- A hollow drive shaft along a robot's forearm, from a belt pulley to a reducer; two more shafts run inside it.
- Datum: rear face of the rear bearing. Forward is plus.
- Pulley: 45 mm bore, from −36 to 0 mm, with a 6 mm keyway. Its set screw presses on the key at −25 mm.
- Bearings of 45 mm bore, 12 mm wide, start at 0 and 653.7 mm. Both must be held endways; the pulley's hub backs the rear one. The front one is pushed on from the front.
- Reducer sleeve: 45 mm bore with a 6 mm keyway, from 1148 to 1213 mm. It must slide off forward when the wrist is changed.
- Sliding cups of the next shaft need a smooth bore of 39 mm.
- 23 Nm at most, 3430 rpm.
- Yearly: 400.

Both diameters are given, so this is a 3 mm wall tube, and the choice is how to get it straight and round over 1.2 m. Hardened hollow shafting won't do: near this size its wall is 6 mm or more, and keyseats and grooves would have to go through its hard skin. So steel tube is cold-drawn to the 39 mm bore, stress-relieved, straightened and ground outside to 45 mm. It stays soft, and is sawn to 1243 mm before keyseats and grooves are cut. Strength is no issue: 23 Nm gives about 3 MPa in the tube.

The thin wall decides the details. Keys are the low form, 6 × 4 mm, sunk only 2 mm, which leaves 1 mm beneath. Snap rings of flat wire need grooves just 0.4 mm deep. One ring holds the rear bearing against the pulley's hub, and two hold the front bearing.

From just ahead of the front bearing the shaft is ground to 44.95 mm. The bearing then passes over that half easily, and the reducer's sleeve slides on and off. The rear keyseat is centred at −23 mm, so the set screw lands on the key.

The part in build123d (millimetres):

```python
"""Outer shaft, forward along +z. The brief's datum, the rear face of the rear bearing, is at z = -108."""

from typing import NamedTuple
from build123d import *

PLAY = 0.05
AXES = {"X": Vector(1, 0, 0), "Y": Vector(0, 1, 0), "Z": Vector(0, 0, 1)}
PILOT_H = 4
A4_FACE = 1110


def level(axis, at):
    """The sketch plane square to an axis. Its coordinates are (y, z), (x, z) or (x, y)."""
    return {"X": Plane.YZ.offset(at), "Y": Plane.XZ.offset(-at), "Z": Plane.XY.offset(at)}[axis]


def outline(corners):
    """A face from corners (u, v) or (u, v, radius)."""
    with BuildSketch() as sketch:
        with BuildLine():
            Polyline([c[:2] for c in corners], close=True)
        make_face()
        for u, v, radius in (c for c in corners if len(c) == 3):
            fillet(sketch.vertices().sort_by_distance((u, v, 0))[0], radius)
    return sketch.face()


def prism(axis, start, end, corners, draft=0):
    """An outline extruded along an axis; it narrows toward the end by the draft."""
    with BuildPart() as body:
        with BuildSketch(level(axis, start)):
            add(corners if isinstance(corners, Face) else outline(corners))
        extrude(amount=start - end if axis == "Y" else end - start, taper=draft)
    return body.part


def turned(axis, profile, at=(0, 0)):
    """A profile of corners (r, place along the axis) revolved about an axis."""
    plane = level(axis, 0)
    origin = plane.from_local_coords(at)
    with BuildPart() as body:
        with BuildSketch(Plane(origin, plane.x_dir, plane.x_dir.cross(AXES[axis]))):
            add(outline(profile))
        revolve(axis=Axis(origin, AXES[axis]))
    return body.part


def disc(axis, d, start, end, at=(0, 0), bore=0):
    return turned(axis, [(bore / 2, start), (d / 2, start), (d / 2, end), (bore / 2, end)], at)


class Pocket(NamedTuple):
    """A face or pocket inside an outline whose corners a cutter can follow."""

    axis: str
    corners: list
    top: float
    floor: float

    def solids(self):
        return [prism(self.axis, self.top, self.floor, self.corners)]


def machined(blank, cuts):
    """A blank less its machined features."""
    with BuildPart() as piece:
        add(blank)
        add([solid for cut in cuts for solid in cut.solids()], mode=Mode.SUBTRACT)
    return piece.part


ARM_FRONT = 565
BELT4_AT = -146
STEADY_T = 18
WEB = (-108, -86)  # the wall that carries the outer shaft's rear bearing
STEADY_AT = ARM_FRONT - PILOT_H - 0.3 - STEADY_T


class Round(NamedTuple):
    """Outside and bore as points (r, z) with z rising, grooves (root diameter, from, to), and threads (d, pitch, from, to, male)."""

    outside: list
    bore: list = ()
    grooves: list = ()
    inner_grooves: list = ()
    threads: list = ()

    def solid(self):
        inside = self.bore or [(0, self.outside[0][1]), (0, self.outside[-1][1])]
        with BuildPart() as piece:
            add(turned("Z", [*self.outside, *reversed(inside)]))
            for root, start, end in self.grooves:
                add(disc("Z", root + 60, start, end, bore=root), mode=Mode.SUBTRACT)
            for root, start, end in self.inner_grooves:
                add(disc("Z", root, start, end), mode=Mode.SUBTRACT)
        return piece.part


KEYS = {15: (5, 5, 3, 18), 20: (6, 6, 3.5, 18), 30: (6, 4, 2, 18), 32: (10, 8, 5, 24), 45: (6, 4, 2, 18)}


def key_outline(d, at=0):
    with BuildSketch() as sketch:
        with Locations((0, at)):
            SlotOverall(KEYS[d][3], KEYS[d][0], rotation=90)
    return sketch.face()


def keyseat(d, at):
    return Pocket("X", key_outline(d, at), d / 2 + 0.1, d / 2 - KEYS[d][2])


OUTER_D = 45
OUTER_BORE = 39
SNAP_RINGS = {15: (14.4, 1.2, 1.5), 30: (29.2, 1.5, 2.3), 45: (44.2, 1.5, 2.3)}  # flat wire, by shaft: groove, thickness, height


class LongShaft(NamedTuple):
    """Ground shafting along the forearm, with grooves for snap rings, necks for a hob to run out in, and a plug end that is ground to slide."""

    d: float
    bore: float
    start: float
    end: float
    keys: list
    rings: list
    plug: float = 0
    necks: tuple = ()

    def cuts(self):
        return [keyseat(*key) for key in self.keys]

    def solid(self):
        return machined(self.round().solid(), self.cuts())

    def round(self):
        """With a lead-in at each end."""
        ends, (groove, thickness, _) = [(self.start, 0.5), (self.start + 1.5, 0), (self.end - 1.5, 0), (self.end, 0.5)], SNAP_RINGS[self.d]
        outside = [*ends[:2], (self.plug, 0), (self.plug, PLAY / 2), (self.end - 1.5, PLAY / 2), ends[-1]] if self.plug else ends
        grooves = [(groove, z - 0.05, z + thickness + 0.05) for z in self.rings] + list(self.necks)
        return Round([(self.d / 2 - off, z) for z, off in outside], [(self.bore / 2 + off, z) for z, off in ends if self.bore], grooves)


def beside(d, places, width=4):
    """Where the snap rings lie, one on each side of a bearing."""
    return [z for at in places for z in (at - SNAP_RINGS[d][1], at + width)]


OUTER_BEARING = STEADY_AT + 3
OUTER_RINGS = [WEB[0] + 12, *beside(OUTER_D, [OUTER_BEARING], 12)]
OUTER_SHAFT = LongShaft(OUTER_D, OUTER_BORE, BELT4_AT + 3, A4_FACE - 10, [(OUTER_D, BELT4_AT + 15), (OUTER_D, A4_FACE - 40)], OUTER_RINGS, plug=OUTER_BEARING + 18)

result = OUTER_SHAFT.solid()
```
